Design the tube that carries a propeller shaft through the end of a float. Datum: z = 0 at the float's outer face, positive aft, in mm.

The float's ABS wall is 3 thick with a 13.1 hole. A rib with a 13.1 saddle supports the inner end at z = -35.5.

The 5 mm shaft runs in two ball bearings, 5 x 10 x 4. The aft one ends at z = 6.5, where a 7 mm clip on the shaft bears on its inner ring. The forward one's outer face is at z = -40, against a coupling hub. Two lip seals, 5 x 10 x 3, must sit on the ground part of the shaft, which ends at z = 14.2. The propeller's nut starts at z = 18.

Thrust reaches 23 N either way, at 5,500 rpm. Fresh water and grit outside, a dry hull inside. 6,000 a year, two per boat.

Both bearings must share one axis, and the aft end lives in water. I turn the tube from 303 stainless bar, which resists fresh water and cuts easily.

It runs from z = -40 to 14 and is 13 mm in diameter. Each end is bored to 9.99 mm, a light press for the bearings. The aft bore is deeper: bearing from 2.5 to 6.5, room for the clip, then two seals from 8 to 14. Between the seats the bore is 8.5 mm, so the shoulders touch only the outer rings. The wall round the bearings is 1.5 mm.

A flange, 16 mm across and 2 mm thick, sits against the float's outer face. Forward thrust passes from the clip through the aft bearing to its shoulder, and from the flange into the hull. In reverse the adhesive holds: 23 N on π x 13 x 3 = 122 mm² is 0.2 MPa.

Chamfers of 0.3 mm lead the bearings and seals in.

The part in CadQuery (millimetres):

```python
"""Stern tube. Both ends are bored for an MR105 bearing; the aft one also takes two lip seals."""

import cadquery as cq

TUBE_FROM, TUBE_TO, TUBE_D, TUBE_BORE = -40, 14, 13, 8.5
TUBE_FLANGE_D, TUBE_FLANGE = 16, 2
BEARING_D = 10
BEARING_WIDTH = 4
AFT_BEARING = 2.5
BEARING_SEAT_D = BEARING_D - 0.01


def turned(profile):
    """A solid of revolution about z from (diameter, z) corners."""
    return (
        cq.Workplane("XZ")
        .polyline([(d / 2, z) for d, z in profile])
        .close()
        .revolve(360, (0, 0, 0), (0, 1, 0))
    )


LEAD_IN = 0.3

c, d, bore = LEAD_IN, TUBE_D, BEARING_SEAT_D
tube = turned([
    (bore + 2 * c, TUBE_FROM), (d - 2 * c, TUBE_FROM), (d, TUBE_FROM + c), (d, 0), (TUBE_FLANGE_D, 0), (TUBE_FLANGE_D, TUBE_FLANGE), (d, TUBE_FLANGE),
    (d, TUBE_TO - c), (d - 2 * c, TUBE_TO), (bore + 2 * c, TUBE_TO), (bore, TUBE_TO - c), (bore, AFT_BEARING),
    (TUBE_BORE, AFT_BEARING), (TUBE_BORE, TUBE_FROM + BEARING_WIDTH), (bore, TUBE_FROM + BEARING_WIDTH), (bore, TUBE_FROM + c),
])

result = tube
```
